A steering turntable needs hard end stops. It turns under a fixed plate, and the gap between the two faces is 26 mm.

One M10 cap screw stands up from the turntable, 114 mm from the steering axis. Two more hang from the plate on the same radius, 108° to each side of the first one's straight-ahead place. Heads are 16 mm across and 10 mm high. Inside their circle the slewing bearing's fixed outer ring, 210 mm across, reaches down to 5 mm above the turntable. The limit switches hang 4 mm out of the plate, on the screws' radius, and sense the turning head. As they are, the heads pass each other. Design the piece that goes under each head so that the screws meet at about 100°, clear of the limit switches at 92°.

The steering motor can push with 300 N m, and turns the table at up to 70° a second through 250:1. Each screw is tightened to 25 kN. Dry, some grease about. Three per truck make 1,200 a year.

Bare heads fill 10 mm from each face and miss each other by 6 mm. A sleeve 10 mm long under each head makes both stacks 20 mm high. They then overlap by 14 mm, and each still clears the opposite face by 6 mm. The turning head passes 2 mm under the switches, so the sleeve must not grow longer.

The outside is 16 mm, like the head, so it does not matter whether head or sleeve is touched. It leaves 1 mm to the bearing's ring, or 0.5 mm if the sleeve sits hard over on its screw. Two 16 mm rounds on a 114 mm radius meet 8° before their centres would, which turns 108° into 100°.

The motor's steady push is 300 / 0.114 = 2.6 kN, about 13 mm from the screw's root: 34 N m. With an 11 mm bore, the 25 kN of preload keeps the sleeve's foot closed up to 74 N m, so this push does not lever the screw loose.

A run-in at full speed hits harder. The rotor of such a motor, about 0.5 kg cm², counts as 3 kg m² through 250:1 and brings 2.3 J. To stay under 74 N m, which is 5.7 kN, stops and gears would have to give 0.8 mm, and steel gives less. The foot can then open for a moment, so after such a hit both struck screws and their sleeves must be renewed. The turntable has to be taken down for that: a head meets the opposite face after 6 mm, long before its screw is out of the thread.

It is a plain ring without small features, so I turn it from free-cutting bar, part it off, tumble and blacken it.

CAD program (build123d, mm):

```python
"""Stop sleeve."""

from functools import cache
from build123d import *

CLEAR = {3: 3.4, 4: 4.5, 5: 5.5, 6: 6.6, 8: 9, 10: 11, 12: 13.5}  # ISO 273 clearance holes
SPACER_D = 24
PEG_D = 16
PEG_H = 10


def rounded(points, r):
    """A closed outline with round corners; a point's third number is its own radius."""
    with BuildSketch(mode=Mode.PRIVATE) as outline:
        turning = sum(a[0] * b[1] - b[0] * a[1] for a, b in zip(points, points[1:] + points[:1]))
        Polygon(*[p[:2] for p in (points if turning > 0 else points[::-1])], align=None)
        for p in points:
            if radius := p[2] if len(p) > 2 else r:
                fillet(outline.vertices().sort_by_distance((*p[:2], 0))[0], radius)
    return outline.sketch


def turned(profile):
    """Half section, in radius and height, of a piece that is round about z."""
    return Plane.XZ * rounded(profile, 0)


def ring_profile(bore, d, z0, z1, edge=0.0):
    """Half section of a ring or disc with chamfered outer edges."""
    rim = [(d / 2 - edge, z0), (d / 2, z0 + edge), (d / 2, z1 - edge), (d / 2 - edge, z1)] if edge else [(d / 2, z0), (d / 2, z1)]
    return [(bore / 2, z0), *rim, (bore / 2, z1)]


def spacer(length, d=SPACER_D, screw=6):
    with BuildPart() as sleeve:
        revolve(turned(ring_profile(CLEAR[screw], d, 0, length)), Axis.Z)
    return sleeve.part


@cache
def make_stop_sleeve():
    return spacer(PEG_H, PEG_D, 10)


result = make_stop_sleeve()
```
